- Insulates a motor's stator from its coils and holds their ends; one at each end, 10,000 a year.
- Datum: the stack's end face and the shaft axis. The stack is 65 mm long.
- Iron: eight poles 6.2 mm wide; slots from about 19.4 mm radius to 27.0 mm, each open to the bore by 1.84 mm.
- Coils: 27 turns of 0.7 mm wire a pole, laid under tension by a 1.5 mm nozzle through those openings. End turns rise to 5.0 mm.
- Rear end only: sixteen 0.8 mm pins, in pairs 3 mm apart, 27.3 mm off the axis behind each slot. Their feet, knurled to 0.89 mm, are pressed in 3 mm deep.
- Rotor: 35 mm across, inside the bore; no wire may reach it.
- End bell: its hub has 18.3 mm radius, its room is 6.8 mm deep and 27.5 mm from axis to flats.
- The moulder's least wall is 0.9 mm. The motor's case reaches about 80 °C.

Every tenth of a millimetre of wall takes room from the copper, so the slot sleeves are 0.9 mm thick, the least allowed, but for a rib under the posts. Glass-filled nylon is stiff enough at that wall and bears the heat.

Each moulding lines half the slot. Its sleeves are 32.1 mm long with half a degree of draft, so they lose only 0.28 mm a side at the tip, and the two sets end 0.8 mm apart. Their mouths are 2.2 mm wide, more than the iron's, and widen toward the tip so that the tool can draw.

A 0.9 mm end plate covers the iron under the winding. Over each pole a cap with rounded edges rises to 1.3 mm, and the wire bends over it. Guards at 19.5 mm radius keep the wire from the rotor, and an outer rim holds it in. Both are 1.05 mm thick at the foot and taper to 0.92 mm; from 1 mm they would taper to 0.87 mm, short of the moulder's limit. The posts for the pins are 2.75 mm wide, which leaves 0.91 mm round the holes; 2.4 mm would leave only 0.74 mm. With the pins at 27.3 mm, posts of this width would hang 0.16 mm over the sleeves' openings and trap the tool's cores. So a rib, 0.17 mm high and with the sleeve's draft, runs down the back of each sleeve and carries the post. Its ends are rounded like the post's, and the nearest wire clears it by 0.05 mm. The end plate measures 27.2 mm from axis to flats, as the posts would overhang one of 27.1 mm by 0.07 mm; it clears the end bell by 0.3 mm.

The part in CadQuery (millimetres):

```python
"""Insulator."""

import math
import cadquery as cq

EDGE = 0.3
SHEET = 0.5
STATOR_SHEETS = 130
POLES = 8
POLE_W = 6.2
SHOE_ROOT, SHOE_TIP_R, SHOE_ANGLE = 19.4, 19.35, 19.5
SLOT_BACK, SLOT_CORNER, SLOT_R = 26.6, 27.03, 1.3
SLEEVE_T, SLEEVE_PLAY, SLEEVE_DRAFT = 0.9, 0.05, 0.5  # each insulator carries eight sleeves, which line its half of the slots
SLEEVE_GAP = 0.8  # between the two insulators' sleeves; the wire stands 1.2 off the iron there
MOUTH_W, MOUTH_DRAFT = 2.2, 3  # the needle's way into each sleeve
PLATE_AT, PLATE_R, PLATE_BORE_R = 27.2, 5, 18.8  # the end plate, as thick as the sleeves, covers the stack's end under the winding
CAP_W, CAP_H, CAP_R = 7.8, 1.3, 0.3
WALL_T, WALL_H, WALL_DRAFT = 1.05, 5.7, 0.75  # the draft leaves 0.92 at the top
GUARD_R, GUARD_ARC = 19.5, 32
RIM_AT, RIM_R = 25.75, 10
TERMINAL_AT, TERMINAL_SPAN, POST_D = 27.3, 3, 2.75  # a post with two terminal pins stands behind each slot, with 0.91 round the holes
RIB_D = 2.77  # a rib down each sleeve's back carries the post, which would else trap the tool's core
TERMINAL_D = 0.8
TERMINAL_IN = 3
STACK_L = STATOR_SHEETS * SHEET
SLEEVE_L = (STACK_L - SLEEVE_GAP) / 2
POLE_PITCH = 360 / POLES


def turned(point, degrees):
    """The point turned about the axis."""
    c, s = math.cos(math.radians(degrees)), math.sin(math.radians(degrees))
    return (point[0] * c - point[1] * s, point[0] * s + point[1] * c)


def lean(length, degrees):
    return length * math.tan(math.radians(degrees))


def at_pole(part, k):
    """The part turned on by so many poles."""
    return part.rotate((0, 0, 0), (0, 0, 1), k * POLE_PITCH)


COIL_ENDS_AT = [turned((TERMINAL_AT, -side * TERMINAL_SPAN / 2), side * POLE_PITCH / 2) for side in (1, -1)]  # start and finish of the coil on +x
TERMINALS_AT = [turned(p, pole * POLE_PITCH) for pole in range(POLES) for p in COIL_ENDS_AT]


def slot_corners():
    """One winding slot, from shoe tip to shoe tip, between the pole on +x and the next one."""
    half = math.radians(POLE_PITCH / 2)
    corner = (SLOT_CORNER - SLOT_BACK * math.cos(half)) / math.sin(half)
    flank = [turned((SHOE_TIP_R, 0), SHOE_ANGLE), (SHOE_ROOT, POLE_W / 2), (SLOT_BACK, POLE_W / 2), (SLOT_BACK, corner)]
    return flank + [turned((x, -y), POLE_PITCH) for x, y in reversed(flank)]


def octagon(apothem, radius):
    """A sketch with a side across each pole."""
    corner_r = apothem / math.cos(math.radians(POLE_PITCH / 2))
    return cq.Sketch().regularPolygon(corner_r, POLES, POLE_PITCH / 2).vertices().fillet(radius).reset()


def slot_prism(inset, top):
    """The slot's outline, moved in by so much at the stack's end, from that height down to a sleeve's tip, with its draft."""
    mouth = turned((SHOE_TIP_R, 0), POLE_PITCH / 2)
    wires = [
        cq.Workplane("XY", origin=(0, 0, z))
        .polyline(slot_corners())
        .close()
        .offset2D(lean(z, SLEEVE_DRAFT) - inset, "intersection")
        .val()
        for z in (top, -SLEEVE_L)
    ]
    return (
        cq.Workplane(obj=cq.Solid.makeLoft(wires, True))
        .edges()
        .filter(lambda e: e.Length() > SLEEVE_L and math.dist(mouth, (e.Center().x, e.Center().y)) > MOUTH_W)
        .fillet(SLOT_R - inset)
    )


def sleeve_window():
    """The room for the wire in one sleeve, less the rib under the terminal post."""
    high = SLEEVE_L + SLEEVE_T
    rib_d = RIB_D + 2 * lean(high, SLEEVE_DRAFT)
    rib = (
        cq.Workplane("XY", origin=(0, 0, -SLEEVE_L))
        .polarArray(TERMINAL_AT, POLE_PITCH / 2, 360, 1)
        .slot2D(TERMINAL_SPAN + rib_d, rib_d, 90)
        .extrude(high, taper=SLEEVE_DRAFT)
    )
    return slot_prism(SLEEVE_PLAY + SLEEVE_T, SLEEVE_T).cut(rib)


def sleeve_mouth():
    """The opening from the bore into one sleeve, which widens toward the tip."""
    high = SLEEVE_L + SLEEVE_T
    wide = MOUTH_W + 2 * lean(high, MOUTH_DRAFT)
    return (
        cq.Workplane("XY", origin=(0, 0, -SLEEVE_L))
        .polarArray(SHOE_TIP_R, POLE_PITCH / 2, 360, 1)
        .rect(wide, wide)
        .extrude(high, taper=MOUTH_DRAFT)
    )


high = WALL_H - SLEEVE_T
sleeve, window, mouth = slot_prism(SLEEVE_PLAY, 0), sleeve_window(), sleeve_mouth()

# end plate
insulator = cq.Workplane("XY").placeSketch(octagon(PLATE_AT, PLATE_R).circle(PLATE_BORE_R, mode="s")).extrude(SLEEVE_T)

# slot sleeves
for k in range(POLES):
    insulator = insulator.union(at_pole(sleeve, k))
for k in range(POLES):
    insulator = insulator.cut(at_pole(window, k)).cut(at_pole(mouth, k))

# outer rim
rim = (
    cq.Workplane("XY", origin=(0, 0, SLEEVE_T))
    .placeSketch(octagon(RIM_AT + WALL_T, RIM_R + WALL_T))
    .extrude(high, taper=WALL_DRAFT)
)
rim_inside = (
    cq.Workplane("XY", origin=(0, 0, WALL_H))
    .placeSketch(octagon(RIM_AT + lean(high, WALL_DRAFT), RIM_R))
    .extrude(-high, taper=WALL_DRAFT)
)
insulator = insulator.union(rim.cut(rim_inside))

# guards keep the wire off the rotor
inner, outer, end = GUARD_R - WALL_T / 2, GUARD_R + WALL_T / 2, GUARD_ARC / 2
guard = (
    cq.Workplane("XY", origin=(0, 0, SLEEVE_T))
    .moveTo(*turned((inner, 0), -end))
    .threePointArc(turned((GUARD_R, -WALL_T / 2), -end), turned((outer, 0), -end))
    .threePointArc((outer, 0), turned((outer, 0), end))
    .threePointArc(turned((GUARD_R, WALL_T / 2), end), turned((inner, 0), end))
    .threePointArc((inner, 0), turned((inner, 0), -end))
    .close()
    .extrude(high, taper=WALL_DRAFT)
)
for k in range(POLES):
    insulator = insulator.union(at_pole(guard, k))

# terminal posts
posts = (
    cq.Workplane("XY", origin=(0, 0, SLEEVE_T))
    .polarArray(TERMINAL_AT, POLE_PITCH / 2, 360, POLES)
    .slot2D(TERMINAL_SPAN + POST_D, POST_D, 90)
    .extrude(high, taper=WALL_DRAFT)
)
terminals = (
    cq.Workplane("XY", origin=(0, 0, WALL_H))
    .pushPoints(TERMINALS_AT)
    .circle(TERMINAL_D / 2)
    .extrude(-TERMINAL_IN)
)
insulator = insulator.union(posts).cut(terminals)

# the wire bends over these caps
cap = (
    cq.Workplane("YZ", origin=(GUARD_R - EDGE, 0, 0))
    .center(0, (SLEEVE_T + CAP_H) / 2)
    .rect(CAP_W, CAP_H - SLEEVE_T)
    .extrude(RIM_AT - GUARD_R + 2 * EDGE)
    .edges("|X and >Z")
    .fillet(CAP_R)
)
for k in range(POLES):
    insulator = insulator.union(at_pole(cap, k))

result = insulator
```
